Two of these clamp the upper edge of a transformer's laminated core, one on each face, and each also holds down a terminal block. Datums: the core's top edge, its face and its middle.

- The core is 133.2 mm wide. Clamping bolts in 6.4 mm sleeves pass 55.5 mm either side of the middle, 11.1 mm down.
- The block's tab lies on the core's face, 35 mm wide and 2 mm thick. In front of it is a slot, open at the top, from 2 to 4.5 mm off the face; a pad and crush ribs narrow it to between 2.1 and 3.9 mm. Its floor is 14.5 mm down.
- A coil flange sticks out of the core from 22.9 mm down, 43.8 mm either side of the middle.
- A later accessory needs a 4 mm cross hole at each end of the core, 6 mm off the face and 20 mm down.

A wire may lift the block with 50 N. Make 20,000 a year.

A single stamping in 2 mm DC01 steel can clamp, hold the block and carry the accessory holes.

Between its end pads it is a bar 8.5 mm high, whose lower edge rests on the slot's floor. It steps out 2 mm over the block's tab, flat for 18 mm either side of the middle, so the tab has 0.5 mm at each end. For the 50 N lift alone, taken at mid-span between the bolts, the bar sees 50 x 111 / 4 / (2 x 8.5² / 6) = 58 N/mm².

The end pads are 24.5 mm high. Low down, they begin 45.5 mm from the middle, which clears the flange by 1.7 mm. Their 7 mm holes pass the sleeves.

Ears 9 mm high are bent out at both ends for the accessory. Each hole's edge lies 1 mm from the bend and would distort if pierced first, so it is drilled after bending. Tumbling and zinc plating finish the part.

The part in build123d (millimetres):

```python
"""Strap."""

from math import radians, tan
from build123d import *

LEG = 22.2
CORE_W = 6 * LEG
BOLT_Y, BOLT_EDGE = (CORE_W - LEG) / 2, LEG / 2
BOLT_HOLE = 7
STEEL_T = 2
STRAP_R, STRAP_CORNER = 1, 1.5
STRAP_Y = CORE_W / 2 - STEEL_T - STRAP_R
STRAP_H, BAR_TOP, BAR_LOW, PAD_TOP_Y, PAD_LOW_Y = 24.5, 6, 14.5, 40, 45.5
EAR_L, EAR_H, EAR_HOLE, EAR_HOLE_X = 10.5, 9, 4, 6
JOGGLE, JOGGLE_Y, JOGGLE_ANGLE = 2, 18, 35

middle, radius, end = STEEL_T / 2, STRAP_R + STEEL_T / 2, (CORE_W - STEEL_T) / 2
top = JOGGLE_Y + radius * tan(radians(JOGGLE_ANGLE / 2))
half = [(middle + JOGGLE, top), (middle, top + JOGGLE / tan(radians(JOGGLE_ANGLE))), (middle, end), (EAR_L, end)]
with BuildPart() as strap:
    with BuildSketch():  # the joggle passes over the terminal block's tab
        with BuildLine():
            FilletPolyline(*[(x, -y) for x, y in reversed(half)], *half, radius=radius)
        trace(line_width=STEEL_T)
    extrude(amount=-STRAP_H)
    with BuildSketch(Plane.YZ) as outline:
        half = [(PAD_TOP_Y, -BAR_TOP), (PAD_TOP_Y, 0), (STRAP_Y, 0), (STRAP_Y, EAR_H - STRAP_H), (CORE_W, EAR_H - STRAP_H),
                (CORE_W, -STRAP_H), (PAD_LOW_Y, -STRAP_H), (PAD_LOW_Y, -BAR_LOW)]
        Polygon(*reversed(half), *[(-y, z) for y, z in half], align=None)
        fillet([v for v in outline.vertices() if abs(v.X) < STRAP_Y - 1 or v.Y > -1], STRAP_R)
        with Locations((-BOLT_Y, -BOLT_EDGE), (BOLT_Y, -BOLT_EDGE)):
            Circle(BOLT_HOLE / 2, mode=Mode.SUBTRACT)
    extrude(amount=EAR_L, mode=Mode.INTERSECT)
    fillet(strap.edges().filter_by(Axis.Y).group_by(Axis.X)[-1], STRAP_CORNER)
    with Locations(Plane.XZ), Locations((EAR_HOLE_X, EAR_H / 2 - STRAP_H)):
        Cylinder(EAR_HOLE / 2, CORE_W, mode=Mode.SUBTRACT)

result = strap.part
```
